- Job: hold one of the two pivot pins of a robot's spring balancer on the turret's upright wall.
- Datum: where the pin axis meets the plane of the wall's milled face. x is forward, z up, y towards the balancer.
- Wall: milled face 60 wide × 266 high, centred at x 96, z -38. The wall is 40 thick towards +y, and its rear edge is at x 58.
- Balancer: its boss face is at y 33 and turns on the pin.
- Pin: 40 diameter, 81 long under a head 92 across with four M6 screws on a 70 circle. It enters from -y and its tip must reach y 57.
- Load: 11.7 kN on the pin at y 45, forward and 22° upward, rising from 1 kN in each work cycle. With the arm leaning back, up to 8.6 kN, forward and 23° downward.
- Equipment: two M8 threads, 11 deep, in the bracket's face away from the balancer, at x 44, z 72 and at x 64, z -220.
- Paint shop, indoors. 1,500 a year.

The pin stands behind the wall while the seat is on the wall's far side, so the bracket is a plate with a boss that reaches back past the wall's edge. Sand-cast ductile iron gives plate and boss in one piece.

The boss is 92 to 96 mm across and clears the wall's edge by 10 mm. It ends 1 mm short of the balancer and gives the pin a bore 56 mm long. The plate is 22 mm thick, and 24 mm at its raised seat. At its neck, about 200 mm high, the offset load bends it to about 40 MPa.

Four M12 screws clamp the bracket and two 16 mm dowels take the pull. The upper dowel takes most of it, 10.9 kN, or 54 MPa in shear. Its hole is a slot pointing at the other dowel, so their distance needs no tight tolerance.

The model, in CadQuery:

```python
"""Inner bracket. The brief's datum lies at x -270, y -32, z 670 here; the axes point the same ways."""

from math import radians, tan
import cadquery as cq

J2_Z = 670
STOCK = 3  # on machined faces of castings
DOWEL_SLOT = 2  # a dowel's slot is so much longer than wide
PITCH = {6: 1, 8: 1.25}
TAP_DRILL = {6: 5, 8: 6.8}
CLEAR = {12: 13.5}

WALL_Y = (-25, 15)
PIVOT_X = -270
CAN_Y = 180
CAN_BOSS = 172
BRACKET_GAP = 1
BRACKET_THICK = 56
PIN_D = 40
PIN_CIRCLE = 70

INNER_Y = CAN_Y - CAN_BOSS - BRACKET_GAP
SEAT_Y = WALL_Y[0] - INNER_Y
INNER_SCREWS = [(-180, z) for z in (520, 590, 675, 745)]  # x, z
INNER_DOWELS = [(555, -170), (710, -170)]  # z, x
DOWEL_D, DOWEL_DEPTH = 16, 18
INNER_EDGE = [(-140, 405, 15), (-138, 772, 15), (-215, 772, 40), (-328, 715, 45), (-328, 625, 45), (-232, 560, 60), (-225, 405, 15)]  # x, z, radius
TAPER = 1.5
PAD_DEPTH, PAD_RADIUS = 8, 22


def outline(points):
    """A sketch through points (u, v, radius) with rounded corners."""
    sketch = cq.Sketch().polygon([(u, v) for u, v, _ in points + points[:1]])
    for u, v, radius in points:
        sketch = sketch.reset().vertices(cq.selectors.NearestToPointSelector((u, v, 0))).fillet(radius)
    return sketch.reset()


def drill(d, depth, thread=None):
    """A drilled hole down from the origin. thread: (size, depth)."""
    profile = [(0, 0), (0, -depth - d / 2 / tan(radians(70))), (d / 2, -depth)]
    if thread:
        size, deep = thread
        profile += [(d / 2, -deep), (size / 2, -deep), (size / 2, 0)]
    else:
        profile += [(d / 2, 0)]
    return cq.Workplane("XZ").polyline(profile).close().revolve(360, (0, 0), (0, 1)).val()


def tapped(size, depth):
    return drill(TAP_DRILL[size], depth + 3 * PITCH[size], (size, depth))


# plate, with draft towards the seat
plate_start = -BRACKET_THICK - STOCK
plate = (
    cq.Workplane("ZX", origin=(0, plate_start, 0))
    .placeSketch(outline([(z, x, radius) for x, z, radius in INNER_EDGE]))
    .extrude(SEAT_Y - 2 - plate_start, taper=TAPER)
)

# seat pad, 60 by 266 at its unmachined top
flare = PAD_DEPTH * tan(radians(TAPER))
pad = (
    cq.Workplane("ZX", origin=(-174, SEAT_Y + STOCK - PAD_DEPTH, 632))
    .placeSketch(cq.Sketch().rect(266 + 2 * flare, 60 + 2 * flare).vertices().fillet(PAD_RADIUS + flare).reset())
    .extrude(PAD_DEPTH - STOCK, taper=TAPER)
)

# boss round the pin, 46 in radius at its unmachined top
boss = (
    cq.Workplane("XY", origin=(PIVOT_X, 0, J2_Z))
    .polyline([(0, -40), (48, -40), (46 + 2 * STOCK / (40 + STOCK), 0), (0, 0)])
    .close()
    .revolve(360, (0, 0), (0, 1))
)

# outer face and pin bore
outer_face = cq.Workplane("XZ", origin=(-230, -BRACKET_THICK, 590)).rect(220, 390).extrude(STOCK + 0.5)
pin_bore = cq.Workplane("XZ", origin=(PIVOT_X, 1, J2_Z)).circle(PIN_D / 2).extrude(BRACKET_THICK + 2)

# dowels: the second hole is a slot that points at the first, and leaves their distance free
seat_plane = cq.Workplane("ZX", origin=(0, SEAT_Y, 0))
dowel_drill = drill(DOWEL_D, DOWEL_DEPTH)
dowel_hole = seat_plane.pushPoints(INNER_DOWELS[:1]).eachpoint(lambda loc: dowel_drill.moved(loc), True)
dowel_slot = seat_plane.pushPoints(INNER_DOWELS[1:]).slot2D(DOWEL_SLOT + DOWEL_D, DOWEL_D).extrude(-DOWEL_DEPTH)

# screws, pin screws and equipment holes
outer_plane = cq.Workplane("XZ", origin=(0, -BRACKET_THICK, 0))
screws = outer_plane.pushPoints(INNER_SCREWS).circle(CLEAR[12] / 2).extrude(-(28 + 1))
pin_drill = tapped(6, 14)
pin_screws = (
    cq.Workplane("XZ", origin=(PIVOT_X, -BRACKET_THICK, J2_Z))
    .polarArray(PIN_CIRCLE / 2, 45, 360, 4)
    .eachpoint(lambda loc: pin_drill.moved(loc), True)
)
equipment_drill = tapped(8, 11)
equipment_holes = (
    outer_plane.pushPoints([(-226, 742), (-206, 450)])
    .eachpoint(lambda loc: equipment_drill.moved(loc), True)
)

result = (
    plate.union(pad)
    .union(boss)
    .cut(outer_face)
    .cut(pin_bore)
    .cut(dowel_hole)
    .cut(dowel_slot)
    .cut(screws)
    .cut(pin_screws)
    .cut(equipment_holes)
)
```
